Inside a robot cart, a loudspeaker and a circuit board need a guard against cables and fitters' hands (50 N), one that lets out sound and heat. Take the middle of four M4 nuts, 90 mm apart across and 130 mm along, in a flat steel floor as the datum. The speaker (40 x 40 mm, 20 mm high, with ears to 34 mm either side) is centred 48 mm behind it; the board (66 mm wide, 130 mm long, its top 10.6 mm above the floor) is centred 52 mm ahead, and its front 40 mm must stay open for plugs. The guard may be 60 mm high, indoors and dry; 500 a year.

A bridge over both units, open at its ends, is the simplest guard: one strip of 1.21 mm steel with four bends, laser-cut and zinc-plated. The open front lets the board's plugs come out.

Inside it is 73.6 mm wide, which clears the speaker's ears by nearly 3 mm a side. It is 146 mm long, so it covers the whole speaker and ends 44 mm short of the board's front edge. At 52 mm high it leaves 40 mm above the board for parts and air.

Holes of 7 mm on a 12 mm pitch fill the top (5 x 11) and both sides (3 x 11 each). They open about a quarter of the perforated field, yet keep a finger out. Flanges of about 14 mm turn outward at the foot, so the four M4 screws are reached from above beside the cage.

CAD program (CadQuery, mm):

```python
"""Board cage."""

import cadquery as cq

SIDES = (1, -1)
T_THIN = 1.21
BEND_R = 1.3
CLEAR = {3: 3.4, 4: 4.5, 5: 5.5, 6: 6.6, 8: 9, 10: 11}

w, length, h = 76, 146, 52
spots = [(s * 45, t * 65) for s in SIDES for t in SIDES]
x = w / 2
flange_end = (w - T_THIN) / 2 + 14


def at_bend(edge):
    return abs(edge.Center().x) < x + 1


def between_skins(edge):
    return T_THIN / 2 < edge.Center().z < h - T_THIN / 2


part = (
    cq.Workplane("XZ")
    .polyline([
        (-flange_end, 0),
        (-x + T_THIN, 0),
        (-x + T_THIN, h - T_THIN),
        (x - T_THIN, h - T_THIN),
        (x - T_THIN, 0),
        (flange_end, 0),
        (flange_end, T_THIN),
        (x, T_THIN),
        (x, h),
        (-x, h),
        (-x, T_THIN),
        (-flange_end, T_THIN),
    ])
    .close()
    .extrude(length / 2, both=True)
)

# inside, then outside, of the bends
part = part.edges("|Y").filter(lambda e: at_bend(e) and between_skins(e)).fillet(BEND_R)
part = part.edges("|Y").filter(lambda e: at_bend(e) and not between_skins(e)).fillet(BEND_R + T_THIN)

mounting_holes = cq.Workplane("XY").pushPoints(spots).circle(CLEAR[4] / 2).extrude(T_THIN)
top_vents = (
    cq.Workplane("XY", origin=(0, 0, h - T_THIN))
    .rarray(12, 12, 5, 11)
    .circle(7 / 2)
    .extrude(T_THIN)
)
side_vents = (
    cq.Workplane("YZ", origin=(0, 0, h / 2))
    .rarray(12, 12, 11, 3)
    .circle(7 / 2)
    .extrude(w, both=True)
)

result = part.cut(mounting_holes).cut(top_vents).cut(side_vents)
```
